Two pumps on a mobile machine need a removable lid over them, against splashes and stone dust. It goes between two upright side panels whose inner faces are 360 mm apart, and is screwed to cleats that will be welded to those panels to suit its shape. Distances are taken behind the front axle, and heights from the floor. The vacuum pump's head lies from 509 to 579 mm and is 402 mm high; the compressor's lies from 629 to 699 mm and is 457 mm high. A tank ahead reaches back to 407 mm, a mast's foot begins at 735 mm, and the chassis under the lid's front edge is 210 mm high. Hoses and cables leave to the rear at heights of 340 to 395 mm. Forty are made a year.

A single strip of 2 mm DC01, bent three times, covers front, slope, top and rear. It is laser-cut, bent at the corners in small steps on a press brake to a 20 mm inner radius and powder coated, so 40 a year need no press tool of their own.

The front wall stands at 420 mm, clear of the tank. From there the lid slopes up at 47°, passing about 6 mm over the corner of the vacuum pump's fins, to a flat top 512 mm high that leaves room over the compressor. The rear wall stops at 400 mm, so the hoses and cables pass beneath it.

The strip is 359 mm wide, which leaves 0.5 mm at each side panel. Six 6.6 mm holes, two pairs on the slope and one on top, take M6 screws from outside, so the lid lifts off without touching the panels.

The part in OpenSCAD (millimetres):

```openscad
// Hood. A lid between the two sides, screwed to their cleats.

$fn = 96;

SHEET = 2;
CLEAR_M6 = 6.6;
FRAME_W = 360;
RAIL_Z = 210;
HOOD_X = 420;
HOOD_END = 728;
HOOD_KNEE = 317;
HOOD_BROW = 600;
HOOD_Z = 512;
HOOD_R = 20;
HOOD_LIP = 400;
HOOD_SEAM = 0.5;
LID_SCREWS_UP = [120, 228];  // the lid's screws, up the slope from its knee
LID_SCREW_Y = 168;
LID_SCREW_X = 680;

HOOD_SLOPE = atan2(HOOD_Z - HOOD_KNEE, HOOD_BROW - HOOD_X);
HOOD_FOOT = RAIL_Z + 2;
eps = 0.01;

// The hood's outer outline, closed well below its foot.
module outline() {
    low = HOOD_FOOT - 2 * (HOOD_R + SHEET);
    polygon([
        [HOOD_END, low],
        [HOOD_END, HOOD_Z],
        [HOOD_BROW, HOOD_Z],
        [HOOD_X, HOOD_KNEE],
        [HOOD_X, low]
    ]);
}

// The section of the bent sheet; HOOD_R is the inner radius.
module strip() {
    difference() {
        offset(r = HOOD_R + SHEET) offset(delta = -HOOD_R - SHEET) outline();
        offset(r = HOOD_R) offset(delta = -HOOD_R - SHEET) outline();

        // the foot at the front and the lip at the end
        translate([HOOD_X - 1, 0])
            square([HOOD_END - HOOD_X + 2, HOOD_FOOT]);
        translate([HOOD_BROW, 0])
            square([HOOD_END - HOOD_BROW + 1, HOOD_LIP]);
    }
}

// A screw hole down through the sheet from its outer face.
module screw_hole() {
    translate([0, 0, -SHEET - eps])
        cylinder(d = CLEAR_M6, h = SHEET + 2 * eps);
}

difference() {
    rotate([90, 0, 0])
        linear_extrude(height = FRAME_W - 2 * HOOD_SEAM, center = true)
            strip();

    for (side = [-1, 1]) {
        for (up = LID_SCREWS_UP)
            translate([HOOD_X, side * LID_SCREW_Y, HOOD_KNEE])
                rotate([0, -HOOD_SLOPE, 0])
                    translate([up, 0, 0])
                        screw_hole();
        translate([LID_SCREW_X, side * LID_SCREW_Y, HOOD_Z])
            screw_hole();
    }
}
```
